Please design the bush that leads a heater's two current rods out through the cool outer layer of a furnace's rear wall.

Measure from the wall's outer face and the heater's axis. The board is soft fibre, 100 mm thick, with a 58 mm hole; a ceramic plug closes the hole's inner end, flush with the board. The rods are 8 mm thick. One lies on the axis, the other 18 to the right and 7 above, seen from behind. They end 54 behind the face, and their cable clamps begin at 39. The nearest steel stands 70 from the axis.

The rods carry 39 A at up to 230 V to earth. The clamps run at about 140 °C, and the inner end is far hotter. The bush must come out rearward when a heater is changed. Nine per furnace, 15 furnaces a year: 135 pieces.

Live rods pass through hot fibre here, so the bush must insulate and keep them apart. C410 ceramic does both. It is extruded with both holes, since they run right through, then dried, turned to its body, collar and chamfers, and fired. At 115 long, with 5.4 of wall beside one hole, it is too deep to dry-press evenly.

The body, 57.8 by 100, fills the board's hole and ends where the inner plug begins. A collar of 68 lies on the board's outer face. It laps the hole's edge by 5 all round, sets the depth and gives a grip for pulling the bush out. At 15 thick it still ends 24 short of the cable clamps.

The two holes are 8.4, which lets the 8 mm rods slide through with 0.2 round them. About 11 of ceramic stands between the holes, and 5.4 between the outer one and the fibre. Both end rims have a 2 mm chamfer; the inner one leads the bush into the board.

The part in build123d (millimetres):

```python
"""Terminal bush."""

import math
from functools import cache
from build123d import *

UP = (Align.CENTER, Align.CENTER, Align.MIN)
BOARD = 100
COIL_R = 18
COIL_PITCH = 14
COIL_RUN_OUT = 7
LEAD_OUT_D = 8
COIL_RISE = math.atan(COIL_PITCH / (2 * math.pi * COIL_R))
LEADS = ((0, 0), (COIL_R, COIL_RUN_OUT * math.cos(COIL_RISE)))
HEATER_PLUG_D = 58
LEAD_HOLE = LEAD_OUT_D + 0.4
BUSH_COLLAR_D = 68
BUSH_COLLAR_T = 15


def disc(d, z0, z1, at=(0, 0), mode=Mode.ADD):
    with Locations((*at, z0)):
        Cylinder(d / 2, z1 - z0, align=UP, mode=mode)


@cache
def make_terminal_bush():
    """Leads both rods through the outer rear board; its collar lies on the board."""
    with BuildPart() as bush:
        disc(HEATER_PLUG_D - 0.2, -BOARD, 0)
        disc(BUSH_COLLAR_D, 0, BUSH_COLLAR_T)
        ends = bush.edges().group_by(Axis.Z)
        chamfer(ends[0] + ends[-1], 2)
        with Locations(*LEADS):
            Hole(LEAD_HOLE / 2)
    return bush.part


result = make_terminal_bush()
```
